On a 25 mm drive axle, two ball bearings stand in separately welded plates, and something must keep their inner rings apart. The rings measure 25 mm inside and 33.7 mm outside, and the faces that look at each other are nominally 85.9 mm apart; welding shifts that a little from cart to cart. Screws in the axle's ends clamp the whole stack with up to 15 kN, which must pass from ring to ring and not through the balls. It turns with the axle, outdoors and close to the road. We build four a year.

The rings' 33.7 mm outside diameter is that of DN 25 pipe, so a length of 304 pipe with a 4 mm wall fits them without turning the outside. Its 25.7 mm bore slides over the axle with about 0.35 mm all round. That is the nominal bore: pipe walls vary by 10% or more, and a 4.4 mm wall leaves only 24.9 mm, which doesn't pass over the axle. A pipe that comes narrower is therefore bored to 25.7 mm on the lathe when its first end is faced.

After the 0.5 mm chamfers, an end face of 32.7 over 25.7 mm is left, 321 mm². At 15 kN that is 47 MPa.

The nominal length is 85.9 mm, but welded plates don't repeat. The pipe is sawn long, one end is faced, and the second is faced to the distance measured on that cart. A sleeve that is too short would let the clamp load go through the balls. Stainless needs no coating, which would upset the length.

CAD program (OpenSCAD, mm):

```openscad
// Bearing sleeve. Closes the stack between the axle's end screws, so that their pull goes past the balls. It is faced to suit the measured distance of its two plates.

$fn = 96;

eps = 0.01;
lead_in = 0.5;
inner_plate_x = 390;
outer_plate_x = 510;
ucf_l = 35.8;
ucf_ring = 1.7;
sleeve_d = 33.7;
sleeve_wall = 4;
sleeve_l = outer_plate_x - inner_plate_x - ucf_l + ucf_ring;  // from one bearing's ring to the other's

// A round boss with a chamfer at both ends.
module chamfered_peg(d, length, c) {
    rotate_extrude()
        polygon([
            [0, 0],
            [d / 2 - c, 0],
            [d / 2, c],
            [d / 2, length - c],
            [d / 2 - c, length],
            [0, length]
        ]);
}

module sleeve() {
    difference() {
        chamfered_peg(sleeve_d, sleeve_l, lead_in);
        translate([0, 0, -eps])
            cylinder(d = sleeve_d - 2 * sleeve_wall, h = sleeve_l + 2 * eps);
    }
}

sleeve();
```
